This cover closes one side and half the top of a therapy machine's base, 793 mm long, over a moving screw drive. Take the base's underside and middle plane as datum. The cover stands on a ledge 13 mm up, outside an upstand whose face is 132.7 mm from the middle, and stays within 135 mm; a carriage passes 91.6 mm up. Its 8 mm thick neck runs along the middle, and no 12 mm test finger may pass beside it. The flange on top of the neck reaches 24 mm to each side of the middle, and its underside passes 89.6 mm up. A rubber lip with a flange 4.5 mm wide and 2 mm thick hangs at 13 mm from the middle. End plates are held by ST4.2 screws at (28, 80) and (127, 60) mm, and an M6 stud enters 27 mm from one end, 22 mm up. The opposite side needs a mirrored cover, which also takes an M8 socket 50 mm up, straight over its stud. 200 of each are built a year.

A constant section 793 mm long with a lip groove and screw seats is a job for extrusion; bent sheet would need all of these added. I use 6063-T6 with 2 mm walls and a 30 mm outer shoulder; its top lies 88 mm up, which leaves 1.6 mm under the flange of the carriage's neck and 3.6 mm under the rest of the carriage.

At the slot, a groove 5 mm deep and 2 mm high holds the rubber lip. Below it a sloping ledge reaches to 5.5 mm from the middle. With the mirrored ledge that leaves an 11 mm gap: the 12 mm finger stops, and the neck has 1.5 mm on each side. Two open ports of 3.3 mm bore run the full length, so the end screws cut their own thread and no end needs tapping.

Nothing in the section depends on direction, so the mirrored cover is the same profile turned end for end, from one die. The only drilled hole is 8 mm for the stud; the mirrored cover has one more, of 8.2 mm for the socket.

The model, in FreeCAD:

```python
"""Far cover."""

from math import cos, pi
import FreeCAD as App
import Part
from FreeCAD import Vector

HIP_END, CONSOLE_END = -474, 319
HALF_W, BASE_H, SHOULDER_R, SEAM_Z, SLOT_HALF = 135, 88, 30, 13, 13
COVER_T = 2
AXIS_Z = 22  # the M6 stud, over the underside
PORT_D, PORT_R = 3.3, 3.8  # screw ports for ST4.2 screws
TOP_PORT = (28, 80)
SIDE_PORT = (127, 60)
GROOVE_Y, GROOVE_W, GROOVE_DEEP = 45, 1.4, 0.5
GUARD_HALF, GUARD_DROP = 5.5, 7  # a ledge under each lip keeps fingers from the drive
KNOB_X = HIP_END + 27
LENGTH = CONSOLE_END - HIP_END


def screw_port(at, opening, stem):
    """An open screw port, on a stem from the wall behind it."""
    port = Part.makeCylinder(PORT_R, LENGTH)
    port = port.fuse(Part.makeBox(stem, 2.6, LENGTH, Vector(-stem, -1.3, 0)))
    port = port.cut(Part.makeCylinder(PORT_D / 2, LENGTH))
    port = port.cut(Part.makeBox(PORT_R + 1, PORT_D / 2, LENGTH, Vector(0, -PORT_D / 4, 0)))
    port.rotate(Vector(0, 0, 0), Vector(0, 0, 1), opening)
    port.translate(Vector(*at, 0))
    return port


def cover_wall():
    """The wall of the cover, its section in XY and its length along Z."""
    inner, roof = HALF_W - COVER_T, BASE_H - COVER_T
    groove = [(GROOVE_Y + GROOVE_W / 2, BASE_H), (GROOVE_Y, BASE_H - GROOVE_DEEP), (GROOVE_Y - GROOVE_W / 2, BASE_H)]
    guard = [(SLOT_HALF, roof - 2), (GUARD_HALF, roof - 2 - GUARD_DROP), (GUARD_HALF, roof - 4.5 - GUARD_DROP), (SLOT_HALF + 0.5, roof - 4)]

    # both shoulder arcs share one centre
    cx, cy = HALF_W - SHOULDER_R, BASE_H - SHOULDER_R
    top = [(cx, BASE_H), *groove, (SLOT_HALF, BASE_H), (SLOT_HALF, roof), (SLOT_HALF + 5, roof),
           (SLOT_HALF + 5, roof - 2), *guard, (SLOT_HALF + 7, roof - 4), (SLOT_HALF + 7, roof), (cx, roof)]
    side = [(inner, cy), (inner, SEAM_Z), (HALF_W - 0.7, SEAM_Z), (HALF_W, SEAM_Z + 0.7), (HALF_W, cy)]

    def shoulder(start, end, radius):
        d = radius * cos(pi / 4)
        return Part.Arc(Vector(*start, 0), Vector(cx + d, cy + d, 0), Vector(*end, 0)).toShape()

    edges = [
        *Part.makePolygon([Vector(u, v, 0) for u, v in top]).Edges,
        shoulder(top[-1], side[0], SHOULDER_R - COVER_T),
        *Part.makePolygon([Vector(u, v, 0) for u, v in side]).Edges,
        shoulder(side[-1], top[0], SHOULDER_R),
    ]
    return Part.Face(Part.Wire(edges)).extrude(Vector(0, 0, LENGTH))


part = cover_wall().multiFuse([
    screw_port(TOP_PORT, -90, BASE_H - 1 - TOP_PORT[1]),
    screw_port(SIDE_PORT, 180, HALF_W - 1 - SIDE_PORT[0]),
]).removeSplitter()

# stand the section in YZ, with its length along X
place = App.Placement(Vector(HIP_END, 0, 0), App.Rotation(Vector(1, 1, 1), 120))
part = part.transformed(place.toMatrix())

part = part.cut(Part.makeCylinder(8 / 2, 3, Vector(KNOB_X, HALF_W, AXIS_Z), Vector(0, -1, 0)))

result = part
Part.show(result)
```
